A contactor's coil sits inside a moulded housing, and its 0.14 A has to come out to a screw terminal on the rim. With the origin on the M4 screw's axis, at the top of its threaded insert, a groove 8.4 mm wide and 0.8 deep leads inward under a cover that lies flush on the rim; the housing's inner wall is 9 mm from the screw. The coil's 22 AWG wire arrives inside, 10.2 mm below the origin, and is soldered there. Two are fitted in each unit, which makes 6,000 a year.

The cover must close flat, so the strip is as thick as the groove is deep: 0.8 mm. It is brass, tinned for the solder and the screw joint, stamped 8 mm wide and bent once.

Under the screw it ends in a round pad of 8 mm with a 4.5 mm hole. The groove's sides, 0.2 mm away, keep it from turning as the screw is tightened.

The leg turns down 12 mm from the screw. With half the thickness taken off, about 2.5 mm of air remains between it and the housing's wall, enough for the wire's end and the solder behind the eye. The leg reaches 13.5 mm down; its 2.5 mm eye lies at 10.2, level with the incoming wire, so the wire runs straight in, and 2 mm of metal is left below.

CAD program (build123d, mm):

```python
"""Coil terminal. Its origin is on its screw; a wire from the coil's tag is soldered in its eye."""

from itertools import pairwise
from math import atan2, cos, degrees, dist, radians, sin, tan
from build123d import *

SHEET, BEND_R = 2, 2  # only strip()'s defaults; the terminal gives its own thickness and radius
M4_CLEAR = 4.5
HOUSING_H = 58
HOUSING_WALL = 3
COIL_STRIP_W, COIL_STRIP_X, COIL_STRIP_DROP = 8, -12, 13.5
MAGNET_BACK = 8
COIL_H = 25
TAG_T = 0.8
TAG_EYE = (2.5, 6)
TAG_POST = (6.5, 4, 5)


def turned(point, angle, about=(0, 0)):
    """A point turned anticlockwise about another."""
    u, v, a = point[0] - about[0], point[1] - about[1], radians(angle)
    return about[0] + u * cos(a) - v * sin(a), about[1] + u * sin(a) + v * cos(a)


def polar(radius, angle, centre=(0, 0)):
    return turned((centre[0] + radius, centre[1]), angle, centre)


def bearing(start, end):
    return degrees(atan2(end[1] - start[1], end[0] - start[0]))


COIL_EYE_Z, COIL_STRIP_Z = HOUSING_WALL + MAGNET_BACK + COIL_H + TAG_POST[2] + TAG_EYE[1], HOUSING_H - TAG_T


def mid(size, centre=0):
    """The span of that size about a centre."""
    return centre - size / 2, centre + size / 2


def strip(path, t=SHEET, r=BEND_R):
    """The section of a bent strip: path runs along its middle from corner to corner, r is the inside radius."""
    headings = [bearing(a, b) for a, b in pairwise(path)]
    with BuildSketch() as sketch:
        with BuildLine():
            for side in (1, -1):
                last = polar(side * t / 2, headings[0] + 90, path[0])
                for corner, (before, after) in zip(path[1:], pairwise(headings)):
                    turn = (after - before + 180) % 360 - 180
                    entry = polar(-(r + t / 2) * tan(radians(abs(turn) / 2)), before, corner)
                    centre = polar(r + t / 2, before + (90 if turn > 0 else -90), entry)
                    start = polar(side * t / 2, before + 90, entry)
                    if dist(last, start) > 1e-6:
                        Line(last, start)
                    last = turned(start, turn, centre)
                    ThreePointArc(start, turned(start, turn / 2, centre), last)
                end = polar(side * t / 2, headings[-1] + 90, path[-1])
                if dist(last, end) > 1e-6:
                    Line(last, end)
            for point, heading in ((path[0], headings[0]), (path[-1], headings[-1])):
                Line(polar(t / 2, heading + 90, point), polar(t / 2, heading - 90, point))
        make_face()
    return sketch.sketch


def lay(solid, span, axis, mode):
    """Adds a feature that was grown from z = 0 to the piece in hand, from span[0] toward span[1] along the axis."""
    plane, sense = {"X": (Plane.YZ, 1), "Y": (Plane.XZ, -1), "Z": (Plane.XY, 1)}[axis]
    if (span[1] - span[0]) * sense < 0:
        solid = solid.mirror(Plane.XY)
    add(plane.offset(sense * span[0]).location * solid, mode=mode)


def pad(sketch, span, axis="Z", draft=0, mode=Mode.ADD):
    """Extrudes a sketch over a span; with draft it narrows from the span's start."""
    with BuildPart() as feature:
        extrude(sketch, abs(span[1] - span[0]), dir=(0, 0, 1))
    walls = feature.faces().filter_by(Plane.XY, reverse=True)
    lay(feature.solid().draft(walls, Plane.XY, draft) if draft else feature.part, span, axis, mode)


def boss(points, d, span, axis="Z", draft=0, mode=Mode.ADD):
    length = abs(span[1] - span[0])
    with BuildPart() as feature:
        with Locations(*[(u, v, length / 2) for u, v in points]):
            if draft:
                Cone(d / 2, d / 2 - length * tan(radians(draft)), length)
            else:
                Cylinder(d / 2, length)
    lay(feature.part, span, axis, mode)


def bore(points, d, span, axis="Z", draft=0):
    boss(points, d, span, axis, draft, Mode.SUBTRACT)


AXIS = [(0, 0)]

half = TAG_T / 2
with BuildPart() as terminal:
    pad(strip([(0, half), (COIL_STRIP_X, half), (COIL_STRIP_X, -COIL_STRIP_DROP)], TAG_T, TAG_T), mid(COIL_STRIP_W), "Y")
    boss(AXIS, COIL_STRIP_W, (0, TAG_T))
    bore(AXIS, M4_CLEAR, (0, TAG_T))
    bore([(0, COIL_EYE_Z - COIL_STRIP_Z)], TAG_EYE[0], mid(TAG_T, COIL_STRIP_X), "X")

result = terminal.part
```
